A toy robot's right arm hangs from a servo in the chest that swings it 90° forwards and back, and this part links that servo to a second one that lifts the arm sideways by 90°. From the centre of the first servo's output face, the second axis lies 27.5 mm outwards and 20 mm down and runs fore and aft; that servo is 32 mm deep with 11 mm bosses standing 1.1 mm out of both faces, and its inner corners sweep a radius of 16 mm towards the chest. Both outputs drive through cross keys, 7.2 mm over arms 2.7 mm thick and 2.1 mm long, whose flanges seat 2.2 mm beyond the output's end; the second output ends 1.4 mm out of its servo's front face, at that servo's back sits a 5.96 mm pivot with a 7.2 mm flange 3.5 mm out of the face, and the first servo's cap lies 1.4 mm inboard of the datum. Either servo can stall at 0.4 N m, the arm weighs 85 g with 20 g in the hand, and children will force it; 10,000 a year.

The second servo is held at both faces, so the part becomes a fork: two 3 mm cheeks on a 2.6 mm web, moulded in ABS with the core standing between the cheeks. They start 34.4 mm apart at the web and open with the draft, so they clear the 34.2 mm over the servo's bosses. The web's inner face is 21.4 mm from the second axis, outside the servo's 16 mm sweep.

The front cheek has the cross hole for the key, the rear one a 6.16 mm hole that turns on the pivot. At 0.4 N m each of the key's four round-tipped arms presses with about 43 N on 4.2 mm², or 10 MPa, which ABS stands.

A 12 mm hub meets the first output. Nothing supports the bracket on that servo's far side, so a ring of 15 to 18 mm diameter stands 0.3 mm off its cap. When a child forces the arm, the ring lands there and relieves the shaft. Each cheek also has a spare cross hole.

CAD program (CadQuery, mm):

```python
"""Shoulder bracket right."""

import math
import cadquery as cq

DRAFT = 0.6
SLOPE = math.tan(math.radians(DRAFT))
HOLE = 6
MOUTH = 7.4
COLLAR = 7.2
GRIP = 0.08
AXLE, AXLE_ARM = 5.9, 2.7
SERVO_FACE = 16
OUTPUT_END = 17.4
HORN_SEAT = 19.6
ROLL_OUT = 27.5
ROLL_DOWN = 20
FORK_IN, FORK_OUT, FORK_WEB, CHEEK_SEAT, CHEEK_BEVEL = 17.2, 20.2, 2.6, 19.3, 0.7
SHOULDER_HUB, SHOULDER_RING = 12, (15, 18, 0.3)  # the ring's diameters, and its gap to the servo's cap, on which it lands when the arm is forced
SHOULDER_PLATE = ((3.5, 9.5), (18, 9.5, 1.5), (36.5, -10.5, 1.5), (36.5, -29, 2), (19.5, -29, 1.5), (3.5, -12))  # outward from the hub, and up


def cross(more=0, across=AXLE):
    """A cross with round tips."""
    return (
        cq.Sketch()
        .rect(2 * across, AXLE_ARM + more)
        .rect(AXLE_ARM + more, 2 * across)
        .circle((across + more) / 2, mode="i")
        .clean()
    )


def lying(origin, way):
    """A plane whose z lies along way and whose x points along the program's z."""
    return cq.Plane(origin=origin, xDir=(0, 0, 1), normal=way)


def cheek_hole(plane, section, seat=CHEEK_SEAT, deep=FORK_OUT + 0.1):
    """A counterbored hole; the plane lies in the middle of the servo."""
    start = FORK_IN - 0.5
    hole = cq.Workplane(plane).workplane(offset=start).placeSketch(section).extrude(seat - start)
    mouth = cq.Workplane(plane).workplane(offset=seat).circle(MOUTH / 2).extrude(deep - seat, taper=-DRAFT)
    return hole.union(mouth)


def fork_blank(plate, top):
    """A U with bevelled cheeks, from its side view; top: z of the web's outer face."""
    fork = cq.Workplane("YZ").polyline([(y, -out) for out, y, *r in plate]).close().extrude(FORK_OUT, both=True)
    for out, y, *r in plate:
        if r:
            fork = fork.edges("|X").edges(cq.selectors.NearestToPointSelector((0, y, -out))).fillet(r[0])
    fork = fork.faces("|X").edges().chamfer(CHEEK_BEVEL)

    envelope = (
        cq.Workplane("XY", origin=(0, 0, top - 25))
        .box(2 * FORK_OUT, 100, 50)
        .edges("|Y")
        .fillet(2)
    )
    roof, floor = top - FORK_WEB, -50
    wide = FORK_IN + SLOPE * (roof - floor)
    gap = (
        cq.Workplane("XZ")
        .polyline([(-FORK_IN, roof), (FORK_IN, roof), (wide, floor), (-wide, floor)])
        .close()
        .extrude(50, both=True)
    )
    return fork.intersect(envelope).cut(gap)


def make_shoulder_bracket_right():
    """z points at the servo that swings it, from the face of its hub; y is up."""
    web, (inner, outer, gap) = -SHOULDER_PLATE[0][0], SHOULDER_RING
    base = cq.Workplane("XY", origin=(0, 0, web - 1))
    hub = base.circle(SHOULDER_HUB / 2).extrude(1 - web, taper=DRAFT)

    height = OUTPUT_END - SERVO_FACE - gap - (web - 1)
    ring = (
        base.circle(outer / 2)
        .extrude(height, taper=DRAFT)
        .cut(base.circle(inner / 2).extrude(height, taper=-DRAFT))
    )
    fork = fork_blank(SHOULDER_PLATE, web).union(hub).union(ring)

    horn = cross(-GRIP, COLLAR)
    output = cq.Plane(origin=(0, 0, OUTPUT_END), xDir=(1, 0, 0), normal=(0, 0, -1))
    fork = fork.cut(cheek_hole(output, horn, HORN_SEAT, 25))

    # For the cross key in front and the pivot behind, and a spare cross hole in each cheek.
    axis, spare = (0, -ROLL_DOWN, -ROLL_OUT), (0, 0, -12.5)
    fork = fork.cut(cheek_hole(lying(axis, (-1, 0, 0)), horn, HORN_SEAT))
    fork = fork.cut(cheek_hole(lying(axis, (1, 0, 0)), cq.Sketch().circle((HOLE + 0.16) / 2)))
    for side in (1, -1):
        fork = fork.cut(cheek_hole(lying(spare, (side, 0, 0)), cross(-GRIP)))
    return fork


result = make_shoulder_bracket_right()
```
